Job: press the rear rubber blade of a curved squeegee evenly against its beam, so that suction does not leak behind it. Cleaners take the part out by hand at each blade change.

Work from the centre of the beam's arc and the blade's lower edge. The blade is 4 mm thick and 62 mm high; its inner face lies at 594.8 mm radius. The beam backs it from 22 mm upward and spans 38.5° to each side of the middle. Six thumb screws push outward at ±10°, ±22° and ±33°, 31 mm up. Each ends in a 6 mm shank with a 4 mm dog point, 3.5 mm long, which has to reach into the blade. Worn blades are turned upside down and used again.

Dirty water and detergent all the time. 1,000 a year.

Six screws alone would dent the rubber and leave it loose between them, so a metal band spreads their force. I use stainless flat stock, 18 × 1.5 mm with rounded edges, which does not rust, and whose long edges cut neither fingers nor rubber. Its two ends are not safe as drawn: they are cut off square, with sharp edges and corners that can cut the cleaner's hand and the blade. Before the band is made, the four end corners must get a radius of 5 mm, and the end edges must be rounded to 0.5 mm like the long ones.

The band is rolled to the blade's radius of 594.8 mm. Sprung in flat, it would sit at about 193,000 × 0.75 / 594 = 244 MPa, around the yield of 304, and would fight the cleaner at each change. It covers 38° to each side, just short of the beam's ends.

It is centred on the screw line at 31 mm, so its lower edge lies level with the beam's foot at 22 mm. The rubber is held up to there on both faces and bends freely below.

Six holes of 4.5 mm, drilled in a jig, let the dog points through and stop the 6 mm shanks. At 1.5 mm thick, the band leaves 2 mm of each point in the blade.

CAD program (CadQuery, mm):

```python
"""Rear strap. The centre of the beam's arc lies at x = 293, y = 0, and the strap on its -x side; z = 0 is the blade's lower edge."""

import math
import cadquery as cq

REAR_ARC = (293, 610)
BEAM_Z = (22, 72)
BEAM_WALLS = (11, 7, 8)
BEAM_DRAFT = 1.5
STRAP_Z = 31
STRAP_WIDE = 18
BAND_T = 1.5
BAND_EDGE = 0.5  # the straps are of flat stock with rounded edges
REAR_BLADE = (4, 42.5, 38)
REAR_SCREW_ANGLES = (-33, -22, -10, 10, 22, 33)
DOG = (4, 3.5)


def polar(radius, degrees):
    return radius * math.cos(math.radians(degrees)), radius * math.sin(math.radians(degrees))


BEAM_SLOPE = math.tan(math.radians(BEAM_DRAFT))
rear_wall = lambda z, inward=0: REAR_ARC[1] - inward - (z - BEAM_Z[0]) * BEAM_SLOPE


def on_arc(arc, radius, degrees, z=STRAP_Z):
    """A place on one of the beam's arcs, its z toward the centre."""
    x, y = polar(radius, 180 + degrees)
    return cq.Plane(origin=(arc[0] + x, y, z), xDir=(0, 0, 1), normal=(-x, -y, 0))


REAR_SEAT = rear_wall(STRAP_Z, BEAM_WALLS[0])
REAR_HOLES = [(a, DOG[0] + 0.5) for a in REAR_SCREW_ANGLES]


def curved_strip(arc, outer, thick, half, low, high, screws, edge):
    """A strip bent about the centre of one of the beam's arcs, with its screw holes."""
    piece = (
        cq.Workplane("XZ", origin=(arc[0], 0, 0))
        .moveTo(outer - thick / 2, (low + high) / 2)
        .rect(thick, high - low)
        .revolve(2 * half, (0, 0, 0), (0, 1, 0))
        .rotate((arc[0], 0, 0), (arc[0], 0, 1), 180 - half)
        .edges("%CIRCLE")
        .fillet(edge)
    )
    for a, d in screws:
        piece = piece.cut(cq.Workplane(on_arc(arc, outer, a)).circle(d / 2).extrude(thick + 1, both=True))
    return piece


STRAP_EDGES = (STRAP_Z - STRAP_WIDE / 2, STRAP_Z + STRAP_WIDE / 2)

result = curved_strip(REAR_ARC, REAR_SEAT - REAR_BLADE[0], BAND_T, REAR_BLADE[2], *STRAP_EDGES, REAR_HOLES, BAND_EDGE)
```
